The rover's face needs a housing with two ring-lit eyes, 120 a year. Datum: the middle of its lower back edge, y up, z forward.

It stands on a nylon bumper at y = 0. Screws of 2.2 mm come up 5.5 mm at x = ±11.5, z = 2.4. An 11 mm round well in the bumper, centred at z = 3.5, holds a nut whose M4 stem ends 0.5 mm above the bumper.

A circuit board lies against the back, held by 2.2 mm screws at (±32.5, 16). It carries LEDs round two capsules, 9.9 mm across, at (±18.5, 9.8), which reach z = 11.3. Six pin ends, 2 mm apart, stand 1.8 mm out of it around (0, 9.8). Opal rings, 14.4 mm outside, 10.2 mm inside and 3 mm thick, surround the capsules.

The deck above is at y = 24.5 and its nose at z = 14. Only fingers touch the face.

All the depth of this part points forward, so I print it in PETG on its flat back with the bezels up, and the visible rims need no support.

The plate is 73 x 20 x 6 mm. Each eye is an 18 mm bezel reaching z = 12, which is 2 mm behind the deck's nose. A 13 mm bore lets the LEDs shine past the capsule. In front of it a 14.8 mm recess, 3.2 mm deep, takes the ring on a ledge with 0.2 mm of glue gap.

A round spigot with one side cut flat, 1 mm long, drops into the nut's well with 0.15 mm of play and locates the face; a conical hollow in it clears the nut and stem. The screws from below bite into 1.9 mm holes 6.5 mm deep. A pocket 2.6 mm deep in the back clears the pin ends. The raised goggles round the eyes are for looks, but the bridge between them must stay: the spigot reaches z = 8.85, 2.85 mm ahead of the plate, and hangs there from the bridge, which also closes the front of the hollow.

The part in build123d (millimetres):

```python
"""Face housing."""

from build123d import *

SIDES = (1, -1)
UP = (Align.CENTER, Align.CENTER, Align.MIN)
ST_PILOT = 1.9
SHEET = 3
SWIVEL_Y = -81.5
STEM_WELL = 11
SPIGOT_L = 1
GLUE_GAP = 0.2  # a side, in a printed pocket
FACE_W, FACE_H, FACE_T, FACE_BACK = 73, 20, 6, -78
EYE_X, EYE_Y = 18.5, 9.8
BEZEL_D, BEZEL_H, GOGGLE_D, GOGGLE_H, BRIDGE_H = 18, 6, 22, 3, 14.5
RING_D = 14.4
RING_SUNK = 0.2
LED_ROOM = 13
FACE_HOLES = [(s * 32.5, y) for y in (16, 11.5) for s in SIDES]
FACE_SCREWS = [(s * 11.5, FACE_BACK - 2.4) for s in SIDES]
FACE_PILOT = 6.5
FACE_POLES = 6
PH_PITCH = 2


def whole(half):
    """The corners of a symmetric outline, from those of its +x half."""
    return [*half, *[(-x, y, r) for x, y, r in reversed(half)]]


def rounded_polygon(corners):
    with BuildSketch() as plan:
        Polygon(*[(x, y) for x, y, _ in corners], align=None)
        for x, y, r in corners:
            if r:
                fillet(plan.vertices().sort_by_distance((x, y, 0))[0], r)
    return plan.sketch


eyes = [(s * EYE_X, EYE_Y) for s in SIDES]
front, swivel = FACE_T + BEZEL_H, FACE_BACK - SWIVEL_Y
with BuildPart() as face:
    with BuildSketch() as plate:
        add(rounded_polygon(whole([(FACE_W / 2, 0, 0), (FACE_W / 2, FACE_H, 1)])))
    extrude(amount=FACE_T)
    chamfer(face.faces().sort_by(Axis.Z)[-1].edges().filter_by(lambda e: e.center().Y > 0.1), 0.5)
    with BuildSketch(Plane.XY.offset(FACE_T - 1)):  # goggles
        with Locations(*eyes):
            Circle(GOGGLE_D / 2)
        Rectangle(2 * EYE_X, BRIDGE_H, align=(Align.CENTER, Align.MIN))
        add(plate.sketch_local, mode=Mode.INTERSECT)
    extrude(amount=GOGGLE_H + 1)
    with BuildSketch(Plane.XZ):  # spigot: locates the face in the well of the caster's nut
        with Locations((0, swivel)):
            Circle(STEM_WELL / 2 - 0.15)
        Rectangle(FACE_W, FACE_W, align=(Align.CENTER, Align.MIN), mode=Mode.INTERSECT)
    extrude(amount=SPIGOT_L)
    with Locations(*eyes):
        Cylinder(BEZEL_D / 2, front, align=UP)
    fillet(face.edges().group_by(Axis.Z)[-1], 0.6)
    with Locations(*[(x, y, front) for x, y in eyes]):
        CounterBoreHole(LED_ROOM / 2, RING_D / 2 + GLUE_GAP, SHEET + RING_SUNK)
    with Locations(*[(x, y, FACE_T) for x, y in FACE_HOLES]):
        Hole(ST_PILOT / 2)
    with Locations((0, EYE_Y)):  # room for the socket's pins
        Box((FACE_POLES + 1) * PH_PITCH, 4, 2.6, align=UP, mode=Mode.SUBTRACT)
    with Locations(Location((0, -SPIGOT_L, swivel), (-90, 0, 0))):  # room for the caster's stem and nut
        Cone(4.2, 2.4, 2.2, align=UP, mode=Mode.SUBTRACT)
    with Locations(*[Location((x, 0, FACE_BACK - y), (90, 0, 0)) for x, y in FACE_SCREWS]):
        Hole(ST_PILOT / 2, FACE_PILOT)

result = face.part
```
